This part runs under the round hull of an underwater vehicle and carries its release gear. Stations are measured forward from x = 0, heights from the hull's axis.

- Hull: aluminium, outside radius 275 mm. A hull joint at x = 710 must stay free. Behind it the hull is a socket ring, whose O-ring bore, at x 620 to 660, is finished before the beam is welded on. The ring's seam to the hull shell is at x 590, dressed flush.
- All units seat on one flat face, 289 mm below the axis.
- Three blocks, each 60 mm wide, sit on four M6 screws at y ±23: x −13 and 44 (hook, 3.8 kN down at x 0), x −259 and −202, and x 336 and 393 (actuators, 1.2 kN lengthways). The screws reach 13 mm beyond the blocks. The rearmost block ends at x −267.
- An anode takes M6 screws at x 115 and 185, y 0; a lamp bracket at x 660, y ±18. The bracket's foot ends at x 676.
- A rope hanger is welded on from x 505 to 575 and pulls with 2 kN.
- Sea water. 25 a year.

Sixteen threads must lie in one plane and in line, which separate bosses welded to a rolled hull wouldn't give. So I make one bar, 950 mm long and 60 mm wide like the blocks, from x −270 to 680. That covers the last block and the lamp's foot and stops 30 mm short of the joint.

Its top is milled to the hull's 275 mm radius, so it beds along its whole length and can be welded down both sides, from the rear end to x 580. This leaves 14 mm of metal in the middle and 15 mm at the blocks' screws. They need 13 mm, so they end short of the hull.

The welds must not run on to the front end: their heat would pull the socket's O-ring bore out of round, and the hull could leak. The last 100 mm carry only the lamp and its bracket, about half a kilogram, so they need no weld. Sealant closes their edges.

The hook's load lies close to the rear pair of its screws, which take 3.8 × 44 / 57 = 2.9 kN. That is about 1.5 kN each, or 73 MPa in an M6 screw. The holes are tapped right through, in a jig. I use 6061-T6 flat bar, which machines cleanly and welds to the hull.

CAD program (CadQuery, mm):

```python
"""Keel beam."""

import cadquery as cq

HULL_R = 275
NOSE_TIP = 1165
LAMP_SCREWS = [(660, -18), (660, 18)]
BEAM_FROM, BEAM_TO, BEAM_W, BEAM_LOW = -270, 680, 60, -289
ANCHOR_BACK = 215
ROPE_ANCHOR_X = 380
BLOCK_SCREWS = [(x, y) for x in (-13, 44) for y in (-23, 23)]
ANODE_X = 150
ANODE_HOLES = (-35, 35)
BLOCK_THREADS = BLOCK_SCREWS + [(anchor - x, -y) for anchor in (-ANCHOR_BACK, ROPE_ANCHOR_X) for x, y in BLOCK_SCREWS]
ANODE_THREADS = [(ANODE_X + x, 0) for x in ANODE_HOLES]
BEAM_THREADS = BLOCK_THREADS + ANODE_THREADS + LAMP_SCREWS


def hull_room(r=HULL_R):
    """The room that the hull takes, for the saddles of what sits on it."""
    return cq.Workplane("YZ").circle(r).extrude(NOSE_TIP, both=True)


threads = (
    cq.Workplane("XY", origin=(0, 0, BEAM_LOW))
    .pushPoints(BEAM_THREADS)
    .circle(3)  # M6
    .extrude(25)
)

beam = (
    cq.Workplane("XY", origin=((BEAM_FROM + BEAM_TO) / 2, 0, BEAM_LOW))
    .box(BEAM_TO - BEAM_FROM, BEAM_W, 25, centered=(True, True, False))
    .cut(hull_room())
    .cut(threads)
)

result = beam
```
